Right hand of a friendly robot that carries a steel food pan; 150 a year. It should look as if it grips the pan.

Datum: end of the wrist sleeve, on its level axis; distances ahead, inward (towards the pan) and up, in mm.
- Wrist sleeve: 52 bore, with an M5 screw from below, 7 behind the datum, that finds its thread in the arm tube.
- A 25 mm steel arm tube runs on the axis to 137 ahead, with threads for M5 pan screws from the inner side at 55 and 120 ahead.
- Pan: wall 48 inward; rim's outer edge 25 inward, its top 23 up, its edge turned down by 6. It runs past the whole hand.
- A cable with a 6.5 mm plug must pass from the wrist (15 inward, 12 up) to the fingertips, out of sight.
- Load: 185 N down through the rim, with a full pan and a guest's hand on it.
- Reach outward: at most 50. Wiped wet, painted.

A freely curved shape with a long duct in it, 150 times a year, doesn't justify a mould, so I print it in resin and paint it. It is a mitten with the thumb on top. The pan's rim rests in a slot 17 mm above the axis, and the thumb lies over it, which gives the look of a grip.

The 185 N goes from the rim through the slot's floor, the inner wall and the bosses of the pan screws to a sleeve round the arm tube, bored to 25.4 mm. The bosses are 12 mm across, so that tightening the screws presses on solid resin and not on the shell. Elsewhere the hand is hollow with walls of about 2 mm, except for the ridge of the thumb, which is up to 9 mm thick, and for the spigot and the last 29 mm of the fingers, which are solid.

A 51.4 mm spigot, 14 mm long, centres the hand in the wrist sleeve and takes the screw from below. The cable's duct is straight and 9 mm wide, so the 6.5 mm plug can be pushed through. Two 6 mm holes in the spigot's face drain the hollow, as the hand is printed wrist down.

CAD program (CadQuery, mm):

```python
"""Right hand."""

import math
import cadquery as cq

CLEAR = {3: 3.4, 4: 4.5, 5: 5.5, 6: 6.6, 8: 9}  # clearance drills
ARM_X = 305
WRIST_Z = 633
WRIST_D = 56
SLEEVE_WALL = 2
HAND_Y = -345
HAND_WAY_D, HAND_WAY = 9, ((-15, 14, 12), (-37, -190, 8))  # a straight duct from the wrist to the fingertip
TUBE_D = 25
TUBE_END_Y = -482
HAND_ROWS = (  # y, inner, outer, bottom, top, widest line, fullness of the back of the hand
    (0, -28, 28, -28, 28, 0, 2), (-16, -38, 29, -30, 32, 8, 2.6), (-48, -53, 35, -33, 35, 20, 3.4),
    (-88, -58, 39, -33, 35, 25, 3.6), (-126, -58, 37, -29, 35, 26, 3.6), (-156, -56, 23, -18, 35, 26, 3.4),
    (-175, -52, 2, 0, 34, 26, 3), (-185, -46, -24, 17, 33, 26, 2.6))
HAND_WALL, HAND_SPIGOT, HAND_SCREW_Y, PAN_SCREW_YS = 2, 14, -338, (-400, -465)
THUMB_HOLLOW, THUMB_RIDGE = ((-3, -116, 61), 31, 66), ((-11, -104, 24), 14, 52)  # centre, radius, half length
PAN_SIZE = (560, 350)
PAN_Z = 656
PAN_RIM = 23
PAN_LIP = 6


def ring(points):
    edge = cq.Edge.makeSpline([cq.Vector(*p) for p in points], periodic=True, parameters=list(range(len(points) + 1)))
    return cq.Wire.assembleEdges([edge])


def spheroid(centre, radius, pole):
    """A ball of that radius, flattened or drawn out along y."""
    return (
        cq.Workplane("ZY", origin=centre)
        .ellipseArc(radius, pole, -90, 90, startAtCurrent=False)
        .close()
        .revolve(360, (0, 0), (0, 1))
    )


def mitten(wall=0):
    """The hand's outside, or with a wall its room."""
    hoops = []
    for y, x0, x1, z0, z1, mid, n in HAND_ROWS[:-2] if wall else HAND_ROWS:
        points, side = [], wall * (1.4 if y < -140 else 1.1)
        for k in range(20):
            c, s = math.cos(math.radians(18 * k + 180)), math.sin(math.radians(18 * k + 180))
            power, high = (2 / n, z1 - mid - wall) if s > 0 else (1, mid - z0 - side)
            points.append(((x0 + x1) / 2 + ((x1 - x0) / 2 - side) * math.copysign(abs(c) ** power, c), y - wall * (y == 0),
                           mid + high * math.copysign(abs(s) ** power, s)))
        hoops.append(ring(points))
    return cq.Workplane(obj=cq.Solid.makeLoft(hoops))


def pan_room(grow):
    """What the pan's wall and rim take out of a left hand."""
    wall, edge, top = PAN_SIZE[0] / 2 - PAN_RIM - ARM_X + grow, PAN_SIZE[0] / 2 + 1 - ARM_X + grow, PAN_Z - WRIST_Z + 0.5 + grow
    low, thumb = PAN_Z - WRIST_Z - PAN_LIP - grow, wall + 8
    section = [(wall, -60), (wall, low), (edge, low), (edge, top), (thumb, top), (thumb, 60), (-90, 60), (-90, -60)]
    return cq.Workplane("XZ", origin=(0, 30, 0)).polyline(section).close().extrude(240)


def pan_screws(radius):
    """Round bars along the pan's screws."""
    return cq.Workplane("YZ").pushPoints([(y - HAND_Y, 0) for y in PAN_SCREW_YS]).circle(radius).extrude(-60)


def make_left_hand():
    """A mitten with the thumb on top; the pan's rim rests in its slot."""
    (hollow, hollow_r, hollow_l), (ridge, ridge_r, ridge_l) = THUMB_HOLLOW, THUMB_RIDGE
    reach = HAND_Y - TUBE_END_Y + 1
    way = cq.Vector(*HAND_WAY[1]) - cq.Vector(*HAND_WAY[0])
    duct = cq.Vector(*HAND_WAY[0]) - way.normalized() * 2
    room = (
        mitten(HAND_WALL)
        .cut(pan_room(HAND_WALL))
        .cut(spheroid(hollow, hollow_r + HAND_WALL, hollow_l + HAND_WALL))
        .cut(cq.Workplane("XZ").circle(TUBE_D / 2 + HAND_WALL).extrude(reach))
        .cut(pan_screws(6))
        .cut(cq.Workplane(obj=cq.Solid.makeCylinder(HAND_WAY_D / 2 + HAND_WALL, way.Length, duct, way)))
    )

    spigot_d = WRIST_D - 2 * SLEEVE_WALL - 0.6
    spigot = cq.Workplane("XZ").circle(spigot_d / 2).extrude(-HAND_SPIGOT).faces(">Y").edges().chamfer(1)
    wrist = cq.Workplane("XZ", origin=(0, HAND_SPIGOT, 0))
    tube = wrist.circle((TUBE_D + 0.4) / 2).extrude(reach + HAND_SPIGOT + 1)
    drains = (
        cq.Workplane("XZ", origin=(0, HAND_SPIGOT, 0))
        .polarArray(19.5, 45, 360, 2)
        .circle(3)
        .extrude(HAND_SPIGOT + 8)
    )
    hand_screw = cq.Workplane("XY", origin=(0, HAND_SCREW_Y - HAND_Y, 0)).cylinder(WRIST_D, CLEAR[5] / 2)

    return (
        mitten()
        .cut(spheroid(hollow, hollow_r, hollow_l))
        .union(spheroid(ridge, ridge_r, ridge_l))
        .cut(pan_room(0))
        .union(spigot)
        .cut(room)
        .cut(tube)
        .cut(drains)
        .cut(cq.Workplane(obj=cq.Solid.makeCylinder(HAND_WAY_D / 2, way.Length + 4, duct, way)))
        .cut(pan_screws(CLEAR[5] / 2))
        .cut(hand_screw)
    )


part = make_left_hand()

result = part.mirror("YZ")
```
